A cocktail tap's fifteen drink lines must be hidden and shielded from splashes on their way to the nozzles. Design the cheek that closes the duct, one on the left and one on the right.

Coordinates are y to the rear and z up, from the worktop under the tap's middle:
- A leaning plate closes the duct below and behind. Its front face runs through (34, 43) and (94, 147), and the lines come through it between y = 36 and 86.
- A level arm lies on top, with its underside at z = 238. The lines run forward through and over a long opening in it, and come down again at the front.
- The nozzle block reaches from y = -82 to -32, with its underside at z = 195. Its rear 16 mm are only 4 mm thick, and lie under the shroud's rear strip, which starts at z = 199.
- A row of lights needs an upright front face at y = 34, from z = 50 to 144.

Bent strips, 47 mm wide and 1.5 mm thick, will follow your edges between the cheeks. Glasses up to 170 mm tall stand below the block. 200 a year.

Each cheek is a flat piece of brushed 304, 1.5 mm thick like the strips it is TIG welded to, so both sides of the seam heat alike. Laser cutting gives the whole outline without a tool. With no fold, the same outline serves left and right.

The outline has eight corners. The column runs from y = 34 to 94, which encloses the lines' opening and gives the lights their upright face. Its lower edge follows the leaning plate. The upper edge is level at 238 mm, against the arm.

At the front, a shroud from y = -84 to -32 drops to 195 mm. It surrounds the nozzle block, with room for the front strip and a little play, and ends flush with the block's underside, well above the tallest glass.

Between shroud and column, the lower edge rises to 215 mm. The 23 mm that remain join the two into one piece.

CAD program (CadQuery, mm):

```python
"""Duct side. Its x and y are the tap's y and z."""

from math import radians, tan
import cadquery as cq

PLATE_LEAN = 30
ARM_Z = 238
DUCT_T = 1.5
DUCT_FRONT = 34
DUCT_BACK = 94
DUCT_FOOT_Z = 43
DUCT_ARM_Z, SHROUD_Z, SHROUD_FRONT, SHROUD_BACK = 215, 195, -84, -32
LEAN = tan(radians(PLATE_LEAN))


def plate_z(y):
    """Where the leaning plate's front face is at a distance y."""
    return DUCT_FOOT_Z + (y - DUCT_FRONT) / LEAN


side = (
    cq.Workplane("XY")
    .polyline([
        (DUCT_FRONT, DUCT_FOOT_Z),
        (DUCT_BACK, plate_z(DUCT_BACK)),
        (DUCT_BACK, ARM_Z),
        (SHROUD_FRONT, ARM_Z),
        (SHROUD_FRONT, SHROUD_Z),
        (SHROUD_BACK, SHROUD_Z),
        (SHROUD_BACK, DUCT_ARM_Z),
        (DUCT_FRONT, DUCT_ARM_Z),
    ])
    .close()
    .extrude(DUCT_T / 2, both=True)
)

result = side
```
